Two skids carry the hot zone of a sintering furnace on ledges inside its cold vessel, let it slide in and out from the front, and hold it in place during use. Taking the ledge's front end and the vessel's axis as datum, each ledge is 480 mm long and reaches from 176 to 221 mm beside the axis, with an M8 thread 18 mm back and 195 mm out; two cross bars, 40 mm wide and ending 210 mm out, lie across the skids at 95 and 435 mm, with their undersides 6 mm above the ledge. The zone's estimated 55 kg and the 34 kg of a full charge box put 89 x 9.81 / 2 = 437 N on each skid, the hot cross bars grow 1.6 mm to each side while the ledges stay cool, the surroundings are vacuum or inert gas, and 40 skids are needed a year.

Each skid must locate the hot zone lengthwise, yet let it widen by 1.6 mm a side over a ledge that does not. I cut it by laser from 6 mm stainless steel 304, which welds to the cross bars and fills the height under them. The strip is 30 mm wide and 480 mm long, so it lies on the ledge over its whole length and is not bent: under a cross bar, 218 N on 40 x 30 mm is 0.18 MPa.

The one fixing hole is a slot, 15 mm across the furnace and 9 mm along it. An M8 screw has 3.5 mm to each side, twice what the growth needs; a round 9 mm hole would give 0.5 mm and jam. Lengthwise the same slot leaves only 0.5 mm, so the zone keeps its place when the charge is pulled out. With the only screw at the front, the strip is free to lengthen toward the rear.

CAD program (CadQuery, mm):

```python
"""Runner: one skid, with y toward the rear and z up.

Its origin is on top of the ledge, at the ledge's front end and 195 mm beside the vessel's axis.
RUNNER_Y and RUNNER_SCREW_Y count from the furnace's front, 120 mm ahead of that end.
"""

import cadquery as cq

RUNNER = (30, 6)
RUNNER_Y = (120, 600)
RUNNER_SCREW_Y = 138
RUNNER_SLOT = 15                                # across: the hot cross bars grow 1.6 to each side
CLEAR = {4: 4.5, 5: 5.5, 6: 6.6, 8: 9, 10: 11, 12: 13.5, 16: 17.5}

result = (
    cq.Workplane("XY")
    .box(RUNNER[0], RUNNER_Y[1] - RUNNER_Y[0], RUNNER[1], centered=(True, False, False))
    .cut(
        cq.Workplane("XY")
        .center(0, RUNNER_SCREW_Y - RUNNER_Y[0])
        .slot2D(RUNNER_SLOT, CLEAR[8])
        .extrude(RUNNER[1])
    )
)
```
